A parking lift's cross beam is a folded channel 110 mm deep, open on the side facing the platforms, and this part closes that side between them and takes the platforms' end bolts. Measured from the beam's mid-length and underside, two M10 bolts arrive at 450 mm on each side, 32 and 62 mm up, through 15 mm tabs that bear in the plane of the inside face of the beam's lip; that lip reaches down to 85 mm, the top flange's inside bend starts at 100 mm, the lower flange can be cut back, and a moving rope passes 14.5 mm behind the tab plane. Each bolt pair carries up to 17 kN downward at proof load, in a damp, salty garage, and 800 are needed a year.

The part must make the open channel into a closed section and give the bolts a thread, without reaching the rope. A flat plate does both. It is laser-cut from 10 mm S235, tapped, welded into the beam and powder-coated with it.

Ten millimetres gives M10 a thread one diameter long and leaves 4.5 mm to the rope. A 25 mm bolt through the 15 mm tab ends flush with the back. Two bolts share 17 kN: 17,000 / (2 × 58 mm²) = 147 MPa in shear.

The plate is 99 mm high. Set flush with the beam's underside, it laps the lip by 14 mm for welding and stops just below the top bend. Its 960 mm length leaves 30 mm beyond each bolt pair.

The model, in CadQuery:

```python
"""Beam web.

The origin is the middle of the face that the tabs bear on, 49.5 mm above the beam's underside;
x runs along the beam, y up and z toward the rope. DECK, BEAM_TOP, BEAM_LOW, TONGUE_TOP and TAB_Z
are heights above the floor, and BEAM_LOW is the beam's underside.
"""

import cadquery as cq

DECK = 1185
SHEET_T = 5
SIDES = (1, -1)
BEAM_H = 110
BEAM_TOP = DECK - SHEET_T
BEAM_LOW = BEAM_TOP - BEAM_H
TONGUE_TOP = 1169
WEB_L = 960
WEB_T = 10
TAB_Y = 450
TAB_Z = (1102, 1132)

w = WEB_L
h = TONGUE_TOP - BEAM_LOW
t = WEB_T
d = 10
points = [(sy * TAB_Y, z - (TONGUE_TOP + BEAM_LOW) / 2) for sy in SIDES for z in TAB_Z]

plate = (
    cq.Workplane("XY")
    .rect(w, h)
    .pushPoints(points)
    .circle(d / 2)
    .extrude(t)
)

result = plate
```
